- Foot of a small quadcopter that lands on grass and tarmac, one under each arm.
- It sits on the flat underside of an arm 13 mm wide, between the clamp plates, which end 37 mm from the frame centre, and the motor screws, which start 115 mm out.
- Screw heads near the frame centre hang 3.65 mm below the arm's underside. They must stay at least 5 mm off the ground.
- At most 600 g is shared by four feet.
- Pilots replace worn feet by hand; 1,200 a year.

The screw heads set the height: 3.65 + 5 = 8.65 mm at least. I take 10 mm, which leaves 6.35 mm under the heads before the foam sinks.

Self-adhesive foam sheet cut on a steel-rule die gives the cushion, the fixing and the shape in one stroke, and a worn pad peels off. The pad is 12 mm wide, so it stays 0.5 mm inside each edge of the arm. It is 30 mm long with round ends, so there are no corners to start peeling.

The area is about 330 mm². A quarter of the weight is 0.6 x 9.81 / 4 = 1.5 N, or 4.5 kPa. Soft cushion foam would sink about 4 mm under that and leave the heads too low, so the sheet must be closed-cell polyethylene foam of at least 30 kg/m³. This takes roughly 35 kPa to compress by a quarter, so standing loads hardly compress it: about 3%, or 0.3 mm, which leaves 6 mm under the heads.

The model, in build123d:

```python
"""Landing pad. The origin is the middle of its sole, 95 mm from the frame centre; x runs along the arm, whose underside is at the top, z = PAD_H."""

from build123d import *

PAD_L, PAD_W, PAD_H = 30, 12, 10

with BuildPart() as pad:
    with BuildSketch():
        SlotOverall(PAD_L, PAD_W)
    extrude(amount=PAD_H)

result = pad.part
```
